- Insulates one stator slot from its coils. Twelve a motor, 36,000 a year.
- Slot, measured from the motor's axis: floor at radius 51, 17.0 wide; shoe undersides at radius 39.5, 10.8 wide; mouth 3.5 wide. Corner radii are 1 at the floor and 0.6 at the shoes.
- Length to cover: an 80 mm core plus a 2.5 mm insulator on each end.
- Two coils fill the slot and leave only a 2.5 mm lane, so thickness is dear.
- A wedge later slides in under the shoes and must find insulation to rest on.
- Voltage: up to 311 V peak from the drive.
- Temperature: about 115 °C in rated running; a switch trips at 135 °C.
- It is pushed in endways before winding and varnished afterwards.

A folded film takes the least room, so the liner is 0.25 mm PET, cut on a steel-rule die and folded hot over a form. A moulded liner would need a thicker wall and steal wire space. PET is good for about 130 °C over the long term. That covers rated running, but it is a little under the switch's 135 °C, so long overloads age it.

The section follows the slot all round: floor, both sides, then under both shoes as far as the mouth. Each lip is about 3.7 mm wide. The lips keep the wire off the shoes and give the wedge an insulated seat. They are folded first, while the form can still reach them.

The liner is 85 mm long, so it runs through both end insulators and leaves no bare iron at the slot's ends.

The part in CadQuery (millimetres):

```python
"""Slot liner."""

import math
import cadquery as cq

STACK_L = 80
TEETH, TOOTH_W = 12, 10
HALF_PITCH = 180 / TEETH
SLOT_MOUTH, SLOT_SHOE, SLOT_FLOOR, SLOT_R, SHOE_R = 3.5, 39.5, 51, 1, 0.6
INSULATOR_T = 2.5
LINER_T = 0.25
WOUND_L = STACK_L + 2 * INSULATOR_T


def slope(angle):
    return math.tan(math.radians(angle))


def slot_half_width(r):
    """Half the width of a slot between two parallel-sided teeth, r from the axis."""
    return r * slope(HALF_PITCH) - TOOTH_W / 2 / math.cos(math.radians(HALF_PITCH))


def slot_body(inset):
    """The space of a slot with its mouth closed, inset from the slot's wall."""
    side = inset / math.cos(math.radians(HALF_PITCH))
    shoe, floor = SLOT_SHOE + inset, SLOT_FLOOR - inset
    shoe_w, floor_w = slot_half_width(shoe) - side, slot_half_width(floor) - side
    return (
        cq.Workplane("XY")
        .polyline([(shoe, -shoe_w), (floor, -floor_w), (floor, floor_w), (shoe, shoe_w)])
        .close()
        .extrude(WOUND_L)
        .edges("|Z").edges("<X").fillet(SHOE_R - inset)
        .edges("|Z").edges(">X").fillet(SLOT_R - inset)
    )


mouth = (
    cq.Workplane("XY")
    .center(SLOT_SHOE, 0)
    .rect(4 * LINER_T, SLOT_MOUTH)
    .extrude(WOUND_L)
)

liner = slot_body(0).cut(slot_body(LINER_T)).cut(mouth)

result = liner
```
